Design the bumper that stops a pneumatic piston at the end of its return stroke. The piston weighs about 145 g, arrives at up to 0.5 m/s, and is then pressed on with 483 N at 6 bar.

Datum: floor of the seat, z towards the piston. The seat is a steel recess 19 mm across and 2 mm deep. Its lowest 1 mm is undercut to 20 mm, and its mouth flares to 20 mm. The piston's flat rear face should stop at z 2.8. A screw head, 8.5 mm across, stands out of its middle to z 0.8 and must never strike the floor.

Driving air enters outside the seat and has to reach the piston's middle from the first moment. The bumper must go in by hand and stay in. Air is slightly oily, -10 to +70 °C. Make 1,500 a year.

A stop that takes this blow many times and snaps into an undercut calls for a tough elastomer: TPU of 95 Shore A, injection moulded.

The ring is 18.8 mm across and 2.8 mm thick, so it stands 0.8 mm out of its seat. A foot 19.8 mm across and 0.8 mm high squeezes through the 19 mm recess and opens out in the undercut. The 11 mm bore clears the screw head by 1.25 mm all round.

Four radial slits, 2.5 mm wide and 0.6 mm deep, cross the top face and let air in to the middle. About 144 mm² is left to take the load: 483 / 144 = 3.4 MPa. With a modulus near 45 MPa the ring gives 0.2 mm under this steady load, and the head stays 0.6 mm off the floor.

The blow goes deeper. The piston brings 0.145 × 0.5² / 2 = 0.018 J, and at worst the air pushes with its full 483 N all the while. The ring's stiffness is 144 × 45 / 2.8 = 2,300 N/mm, so it takes up both in 0.45 mm: 2,300 × 0.45² / 2 = 483 × 0.45 + 18, near enough, in N mm. The head still clears the floor by 0.35 mm. It would touch at a modulus of about 25 MPa, so the TPU grade must stay above that at 70 °C.

The part in CadQuery (millimetres):

```python
"""Rear damper."""

import cadquery as cq

REAR_SEAT_D, REAR_DAMPER_BORE, REAR_DAMPER_T = 19, 11, 2.8
FOOT_BARB, FOOT_H, FOOT_PLAY = 0.4, 0.8, 0.2  # the foot snaps into the seat's undercut
SLITS, SLIT_W, SLIT_DEPTH = 4, 2.5, 0.6
outer_d = REAR_SEAT_D - FOOT_PLAY
bore_d = REAR_DAMPER_BORE
thickness = REAR_DAMPER_T
foot_d = REAR_SEAT_D + 2 * FOOT_BARB

foot = cq.Workplane("XY").circle(foot_d / 2).circle(bore_d / 2).extrude(FOOT_H)

ring = (
    cq.Workplane("XY")
    .circle(outer_d / 2)
    .circle(bore_d / 2)
    .extrude(thickness)
    .union(foot)
)

slits = (
    cq.Workplane("XY", origin=(0, 0, thickness))
    .polarArray((outer_d + bore_d) / 4, 180 / SLITS, 360, SLITS)
    .rect(outer_d - bore_d, SLIT_W)
    .extrude(-SLIT_DEPTH)
)

result = ring.cut(slits)
```
